- Lifts water through a pool cleaning robot: 15 m³/h against 4 kPa.
- Motor: 2,800 rpm, clockwise seen from above, 0.18 N m, of which the shaft seals take 0.03.
- Datum: the shaft's upper end.
- Shaft: square, 5.5 mm across flats, 7.2 across corners, reaching 17 mm down, tapped M3 at the end.
- Duct: round, about 73 mm bore, from 15 mm below the datum to 45 above.
- Fine sand and hair get through now and then.
- Chlorinated water, always flooded in use.
- 30,000 a year.

High flow at only 4 kPa suits an axial impeller, which also fits straight into the duct. At 70 mm across it clears the bore by about 1.4 mm, room for sand and a little runout.

The pitch is 30 mm. At 46.7 turns a second, through 0.0037 m² between hub and tip, that sweeps 18.7 m³/h, so 15 asks for 80% of it. The blades should take about 0.13 N m, to be tested; with the seals that stays under the motor's 0.18.

I use three blades of 96° each. Together they cover 288°, so no blade lies over the next, and a plain two-part mould can open along the axis. Measured along the axis, they are 2.2 mm thick in the middle and thin to 1 mm at both edges.

Glass-filled polypropylene is stiff and doesn't mind chlorine. The 13 mm hub has a 16.5 mm deep square socket, and an M3 screw through its 2.5 mm top holds it down.

CAD program (CadQuery, mm):

```python
"""Impeller. Its blades are right-handed: turning clockwise, seen from above, it lifts the water. z points up along the shaft, whose upper end, the brief's datum, lies at z = 184."""

import math
import cadquery as cq

WALL = 2.5
FINE_DRAFT = 0.6
SQUARE = 5.5
SQUARE_D = 7.2
PUMP_SHAFT_TOP = 184
IMPELLER_D, IMPELLER_Z, IMPELLER_FOOT, BLADES, BLADE_SWEEP, BLADE_RISE, BLADE_THICK, BLADE_EDGE = 70, 177, 167.5, 3, 96, 8, 2.2, 1


def lean(height, draft):
    return abs(height) * math.tan(math.radians(draft))


def polar(radius, angle):
    return radius * math.cos(math.radians(angle)), radius * math.sin(math.radians(angle))


def shaft_socket(mouth, floor):
    """A blind socket for a motor shaft's square, close at the floor."""
    play = 0.02 + lean(floor - mouth, FINE_DRAFT)
    base = cq.Workplane("XY", origin=(0, 0, mouth))
    # The square on a motor shaft's end, with its corners turned off.
    square = base.rect(SQUARE + 2 * play, SQUARE + 2 * play).extrude(floor - mouth, taper=FINE_DRAFT)
    return square.intersect(base.circle(SQUARE_D / 2 + play).extrude(floor - mouth, taper=FINE_DRAFT))


def blade_sections(low, high, hub=5, tip=IMPELLER_D / 2, edge=1.0):
    """Radial sections of a helical blade, between two heights off its middle; both shrink to the share edge at its ends."""
    steps = [(t, 1 - (1 - edge) * 4 * t * t) for t in (k / 6 - 0.5 for k in range(7))]
    return [
        cq.Wire.makePolygon(
            [
                cq.Vector(*polar(r, BLADE_SWEEP * t), IMPELLER_Z + BLADE_RISE * t + z * share)
                for r, z in ((hub, low), (tip, low), (tip, high), (hub, high))
            ],
            close=True,
        )
        for t, share in steps
    ]


blade = cq.Workplane(obj=cq.Solid.makeLoft(blade_sections(-BLADE_THICK / 2, BLADE_THICK / 2, edge=BLADE_EDGE / BLADE_THICK)))

impeller = (
    cq.Workplane("XZ")
    .polyline([
        (0, IMPELLER_FOOT),
        (6.38, IMPELLER_FOOT),
        (6.5, IMPELLER_Z),
        (6.38, PUMP_SHAFT_TOP + 2),
        (5.9, PUMP_SHAFT_TOP + WALL),
        (0, PUMP_SHAFT_TOP + WALL),
    ])
    .close()
    .revolve(360, (0, 0, 0), (0, 1, 0))
)
for k in range(BLADES):
    impeller = impeller.union(blade.rotate((0, 0, 0), (0, 0, 1), k * 360 / BLADES))

impeller = impeller.cut(shaft_socket(IMPELLER_FOOT, PUMP_SHAFT_TOP))
impeller = impeller.cut(cq.Workplane("XY", origin=(0, 0, PUMP_SHAFT_TOP)).circle(3.3 / 2).extrude(WALL))

result = impeller
```
